The zoom camera of an outdoor robot sits in a metal housing that is open at the back. Close it so that spray stays out, and so that a fitter can open it to reach the camera and its clamp screw.

The housing's end face is 84 wide and 68 high with 8 mm corners. It has an M3 thread in each corner, 5.03 mm in from both edges. A rubber seal, 1 mm thick, lies on the face and is to be squeezed to 0.8. All cables leave through the side, none through the back.

A sun shield on top of the housing ends 3.8 mm behind the end face; don't stand out beyond it, apart from screw heads. The housing tilts through 180°, so any side may face the rain. 100 a year.

Nothing passes through the back, so a plain plate is enough. It follows the end face, 84 x 68 with 8 mm corners, and covers the seal to its edge.

Only four corner screws press on the seal, up to 74 mm apart, so the plate's stiffness has to spread their force. At 3 mm it fills the room exactly: 0.8 of seal and 3 of lid end level with the sun shield. A 2 mm plate would bow (3/2)³ = 3.4 times as much between the screws, just where the seal is squeezed by only 0.2 mm.

5052 sheet is laser cut in one pass, with four 3.4 mm holes. Tumbling rounds the edges that a fitter handles, and a white coat keeps off weather and sun. The outline is symmetrical, so the lid fits either way up.

CAD program (CadQuery, mm):

```python
"""Visible rear lid.

The origin lies beside the lid, whose edges are at x = -128 and -44 and at y = -32 and 36.
The outer face is at z = 0; the face at z = 3 lies on the seal.
"""

from math import sqrt
import cadquery as cq

CLEAR = {3: 3.4}
CAMERA_IN = 44
VISIBLE_W = 84
CAMERA_TOP = 36
CAMERA_BOTTOM = -32
CAMERA_R = 8
PORT_INSET = 3.8
REAR_LID_T = 3

height = CAMERA_TOP - CAMERA_BOTTOM
middle = (-(CAMERA_IN + VISIBLE_W / 2), (CAMERA_TOP + CAMERA_BOTTOM) / 2)

# The lids' screws, on the corners' diagonals.
step = CAMERA_R - (CAMERA_R - PORT_INSET) / sqrt(2)

lid = (
    cq.Workplane("XY", origin=(*middle, 0))
    .rect(VISIBLE_W, height)
    .extrude(REAR_LID_T)
    .edges("|Z")
    .fillet(CAMERA_R)
    .faces(">Z")
    .workplane(centerOption="CenterOfBoundBox")
    .rarray(VISIBLE_W - 2 * step, height - 2 * step, 2, 2)
    .hole(CLEAR[3])
)

result = lid
```
